In a miniature servo gearbox, one compound gear turns freely on a fixed pin. This is its small half. Heights are from its lower end.

1. Pin: hardened, 1.1 mm, available graded in 0.002 mm steps. Tilt and play show at the servo's arm, so total play on the pin should be about 0.01 mm.
2. It carries a 26-tooth wheel, 0.7 mm thick, from height 0 to 0.7. The wheel is made separately and must pass on 0.08 N m.
3. It drives a second wheel: 26 teeth, module 0.3, 20 degrees, shifted in by 0.6 module, axis 5.25 mm away, face from 0.85 to 2.25. The reduction is 26:9.
4. Another gear bears on its lower end and a shim on its upper end, 2.4 mm apart; this length sets the stack.
5. Stall lasts seconds; 0.027 N m is carried for good. Speed is up to 890 rpm, in grease.
6. Quantity: 2,000 a year.

Nine teeth give the ratio. They are shifted out by 0.6 module to suit the mating wheel, which also raises the root circle to 2.31 mm and leaves a 0.6 mm rim over the pin.

At stall the teeth carry 80 / 1.35 = 59 N on 1.4 mm of face, a flank stress of about 2,170 MPa. That calls for 16MnCr5 case-hardened to 60 HRC, which bears 2,400 for short.

The driven wheel starts only 0.15 mm above the carried one, so a hob could not run out between them. I therefore hob the teeth over the full 2.4 mm and turn the lowest 0.7 mm down to 3.17 mm. What remains of the teeth is a serration for the carried wheel, and the full teeth above form the shoulder it stops on.

The bore is 1.11 mm, lapped to a gauge after hardening and with the wheel on, and a graded pin is picked to suit. The ends are ground to length, since they set the stack.

The part in CadQuery (millimetres):

```python
"""Pinion 3."""

from itertools import accumulate
from math import acos, cos, pi, radians, sin, tan
import cadquery as cq

FINE_LEAD_IN = 0.1
STAGES = [(7, 21, 0.8, 0.6), (8, 27, 0.8, 0.6), (9, 26, 0.85, 0.7), (9, 26, 0.85, 1.4), (10, 29, 0.85, 2.6)]
PINION_TEETH, WHEEL_TEETH, ADDENDUM, FACE = zip(*STAGES)
MODULE = 0.3  # the finest hob, for all stages
SHIFT = 0.6  # a pinion is shifted out, which thickens its rim, and its wheel in by as much
PRESSURE_ANGLE, BACKLASH = 20, 0.008  # off each gear
PIN_PLAY = 0.01  # free play at the output: teeth 0.35, pins 0.3 and bearings 0.15 degrees
GEAR_GAP = 0.15  # between wheels
PINION_TIP_D = [MODULE * (teeth + 2 * addendum + 2 * SHIFT) for teeth, addendum in zip(PINION_TEETH, ADDENDUM)]
STUB_D = [tip - 0.4 for tip in PINION_TIP_D]  # a pinion's teeth run on through its wheel, turned down to a serration
PIN_A_D = 1.1
PIN_B_D = 1.2
GEAR_BORE = [pin + PIN_PLAY for pin in 2 * (PIN_A_D, PIN_B_D)]
SHIM_T = 0.1
MOTOR_Z = 19.6
DECK_Z = MOTOR_Z + 0.65
LEVEL_Z = list(accumulate((face + GEAR_GAP for face in FACE[:4]), initial=DECK_Z + SHIM_T))
STACK_A_Z, STACK_B_Z = LEVEL_Z[4], LEVEL_Z[4] + FACE[4]
PINION_L = [top - foot for foot, top in zip(LEVEL_Z, (LEVEL_Z[2], LEVEL_Z[3], STACK_A_Z, STACK_B_Z))]


def polar(radius, angle):
    return radius * cos(angle), radius * sin(angle)


def root_radius(teeth, shift):
    return MODULE * (teeth / 2 - 1.25 + shift)


def half_tooth(teeth, shift, radius, backlash=BACKLASH):
    """Half the angle that an involute tooth fills at this radius."""
    alpha = radians(PRESSURE_ANGLE)
    local = acos(min(1, MODULE * teeth / 2 * cos(alpha) / radius))
    return (pi / 2 + 2 * shift * tan(alpha) - backlash / MODULE) / teeth + tan(alpha) - alpha - tan(local) + local


def gear_outline(teeth, shift, tip_d, backlash=BACKLASH):
    """Involute teeth, the first on +x."""
    root, base, tip, pitch = root_radius(teeth, shift), MODULE * teeth / 2 * cos(radians(PRESSURE_ANGLE)), tip_d / 2, 2 * pi / teeth
    middle = (base + tip) / 2

    def flank(tooth, side, radius):
        return polar(radius, tooth * pitch + side * half_tooth(teeth, shift, radius, backlash))

    outline = cq.Workplane("XY").moveTo(*flank(0, -1, root))
    for k in range(teeth):
        outline = (
            outline.lineTo(*flank(k, -1, base))
            .threePointArc(flank(k, -1, middle), flank(k, -1, tip))
            .threePointArc(polar(tip, k * pitch), flank(k, 1, tip))
            .threePointArc(flank(k, 1, middle), flank(k, 1, base))
            .lineTo(*flank(k, 1, root))
            .threePointArc(polar(root, (k + 0.5) * pitch), flank(k + 1, -1, root))
        )
    return outline.close()


def pinion_outline(stage):
    return gear_outline(PINION_TEETH[stage], SHIFT, PINION_TIP_D[stage])


number = 3

length, stub, rim = PINION_L[number - 1], STUB_D[number] / 2, PINION_TIP_D[number]
bore = GEAR_BORE[number - 1] / 2

# the stub with its lead-in, and the shoulder that the wheel stops on
turning = (
    cq.Workplane("XZ")
    .polyline([(stub - FINE_LEAD_IN, 0), (rim, 0), (rim, FACE[number - 1]), (stub, FACE[number - 1]), (stub, FINE_LEAD_IN)])
    .close()
    .revolve(360, (0, 0, 0), (0, 1, 0))
)

# the bore, with a lead-in at each mouth
pin_hole = (
    cq.Workplane("XZ")
    .polyline([
        (0, 0),
        (bore + FINE_LEAD_IN, 0),
        (bore, FINE_LEAD_IN),
        (bore, length - FINE_LEAD_IN),
        (bore + FINE_LEAD_IN, length),
        (0, length),
    ])
    .close()
    .revolve(360, (0, 0, 0), (0, 1, 0))
)

result = pinion_outline(number).extrude(length).cut(turning).cut(pin_hole)
```
